**Long edge member of a grooming table's top**

The top is a rectangular frame, 660 x 500 mm outside, round a board with a thin mat. This member forms one long edge.

- At both corners it meets an end member 30 mm wide and 20 mm high; faces should run on flush.
- Three cross members, each 30 mm wide, pass beneath and carry it. Their centres are 182, 408 and 606 mm from one end of the frame.
- The board's edge trim stands 2 mm inside the frame.
- A dog may put its whole weight, 450 N, on the edge between two cross members or at a corner.
- People lift the table by this edge, and wet dogs drip on it. No sharp edges, no open ends.
- Two per table, so 4,000 a year.

To run flush with the end members it takes their outside size, 30 x 20 mm. Mild steel box tube with a 1.5 mm wall does it, sawn, welded and powder coated.

Both ends are mitred at 45 degrees. The joint then closes the tube's ends by itself: no plugs, and no hollow open to water. The tube is sawn 660 mm long on its outer side and 600 mm on the inner.

The widest span is 226 mm between cross members. 450 N in its middle gives at most 450 x 226 / 4 = 25 N m, or 30 MPa on a section modulus of 840 mm³. The end that overhangs by 182 mm fares worse: 450 N at its corner gives at most 450 x 182 = 82 N m, or 98 MPa. Mild steel yields at about 235 MPa, so both hold. The tube's rounded corners, 3 mm in radius, are kind to hands and paws. Bare mitres are not: they leave a square upright edge at each outer corner of the frame. So that edge is ground to a radius of 2 mm after welding, which leaves about 1.3 mm of metal, and is blended by hand into the tube's rounded corners above and below. Only then is the frame coated. Half of the radius falls on this tube and is drawn here; the end members' designer is asked to draw the other half. It needs no holes, since the cross members are welded from below.

The part in CadQuery (millimetres):

```python
"""Rim side. The origin is on the tube's axis, 15 mm in from the frame's end."""

import cadquery as cq

BEARER = (30, 20, 1.5)
TOP_L = 660
CORNER_R = 2  # ground after welding, on this tube and the end member together

w, h, wall = BEARER
length = TOP_L - w

# Box tube along +x, overlong at both ends
tube = cq.Workplane("YZ", origin=(-w, 0, 0)).rect(w, h).extrude(length + 2 * w).edges("|X").fillet(2 * wall)
bore = (
    cq.Workplane("YZ", origin=(-w, 0, 0))
    .rect(w - 2 * wall, h - 2 * wall)
    .extrude(length + 2 * w)
    .edges("|X")
    .fillet(wall)
)

# Both ends mitred at 45 degrees, the long side at -y
mitres = (
    cq.Workplane("XY")
    .polyline([(-w, -w), (length + w, -w), (length - w, w), (w, w)])
    .close()
    .extrude(h, both=True)
)

# The frame's outline with its ground corners, 0.02 proud of the tube so that no faces coincide
outline = (
    cq.Workplane("XY", origin=(length / 2, w / 2, 0))
    .box(TOP_L + 0.04, 2 * w + 0.04, 2 * h)
    .edges("|Z")
    .fillet(CORNER_R)
)

result = tube.cut(bore).intersect(mitres).intersect(outline)
```
